Between a coupling housing and a servo motor, this part holds the motor true to a screw. From the screw's axis and the housing's end face, the housing has a 44 mm bore and is 66 wide, 64 high and 50 long; four M4 x 60 screws pass through it at 25.5 mm to each side and 16.5 mm up and down, into threads, the upper two in a flange only 6 mm thick, and must not come out behind that flange. The motor weighs 1.2 kg, gives 1.91 N m at peak, and has a 50 mm pilot 3 mm long, a 7 mm flange for four M4 x 16 screws on a 70 mm circle at 45°, and a 14 mm shaft with a 30 mm coupling hub; the mounting surface lies 38 mm below the axis, and the yearly need is 1,500.

Two fits carry the alignment: a spigot of 43.96 mm in the housing's bore, and a 50 mm H7 recess for the motor's pilot. The plate is milled from 6061 flat bar and anodised. The recess is 3.5 mm deep, so the motor seats on its flange and not on the pilot's end.

The plate is 12 mm thick, and the motor's screws get 9 mm of thread in it. The long screws are counterbored 7 mm deep, to leave 5 mm under their heads. With the 50 mm housing, 5 mm of thread remains for the 6 mm flange, so the tips of screws of nominal length stop 1 mm short of its back. Their heads lie below the motor's face.

That margin is needed: an M4 x 60 screw may be 0.6 mm over length, and with only 4.3 mm under its head, its tip would come out 0.3 mm behind the flange. With 5 mm, the longest screw stops 0.4 mm short, and the shortest still has 4.4 mm of thread.

A 36 mm bore lets the 30 mm hub come out with the motor. The outline follows the housing's.

The part in build123d (millimetres):

```python
"""Motor plate. About the screw's axis, from the coupling housing."""

import math
from build123d import *

STROKE = 400
CLEAR = {3: 3.4, 4: 4.5}
EDGE = 0.5  # edge breaks and lead-ins
BASE_L = STROKE + 144
COVER_X1 = BASE_L + 9
TIP_GAP = 1  # the long screws' tips, at nominal length, stop this far short of the back of the 6 mm flange; they may be 0.6 over length
BLOCK_T = 15
BLOCK_X = BASE_L + BLOCK_T
PILOT_PLAY = 0.04
HOUSING_L, HOUSING_W, HOUSING_H, HOUSING_R, HOUSING_BORE = 50, 66, 64, 4, 44
TIES = [(sy * 25.5, sz * 16.5) for sy in (-1, 1) for sz in (-1, 1)]  # long screws, from the axis
TIE_L = 60
TIE_BORE_D = 7.5
PLATE_T, PLATE_SPIGOT, PLATE_BORE = 12, 2, 36
TIE_GRIP = TIE_L - HOUSING_L - (BLOCK_X - COVER_X1) + TIP_GAP
MOTOR_PILOT = 50
MOTOR_PILOT_L = 3
MOTOR_PCD = 70
UP, DOWN = (Align.CENTER, Align.CENTER, Align.MIN), (Align.CENTER, Align.CENTER, Align.MAX)
X = Vector(1, 0, 0)


def on_circle(pcd, angles=(45, 135, 225, 315)):
    return [(pcd / 2 * math.cos(math.radians(a)), pcd / 2 * math.sin(math.radians(a))) for a in angles]


def facing(normal, points):
    """Places on a face that looks along normal."""
    return Locations(*[Plane(tuple(p), z_dir=normal).location for p in points])


def bore(d, depth, lead_in=0):
    Cylinder(d / 2, depth, align=DOWN, mode=Mode.SUBTRACT)
    if lead_in:
        Cone(d / 2, d / 2 + lead_in, lead_in, align=DOWN, mode=Mode.SUBTRACT)


with BuildPart() as plate:
    with BuildSketch(Plane.YZ):
        RectangleRounded(HOUSING_W, HOUSING_H, HOUSING_R)
    extrude(amount=PLATE_T)
    with facing(-X, [(0, 0, 0)]):
        Cylinder((HOUSING_BORE - PILOT_PLAY) / 2, PLATE_SPIGOT, align=UP)
    chamfer(plate.faces().sort_by(Axis.X)[0].edges(), EDGE)
    with facing(X, [(PLATE_T, 0, 0)]):  # H7 recess for the 50 mm pilot of a 60 mm servo flange
        bore(MOTOR_PILOT, MOTOR_PILOT_L + EDGE, EDGE)
        bore(PLATE_BORE, PLATE_T + PLATE_SPIGOT)
    with facing(X, [(PLATE_T, y, z) for y, z in on_circle(MOTOR_PCD)]):
        bore(4, PLATE_T)
    with facing(X, [(PLATE_T, y, z) for y, z in TIES]):
        bore(TIE_BORE_D, PLATE_T - TIE_GRIP)
        bore(CLEAR[4], PLATE_T)

result = plate.part
```
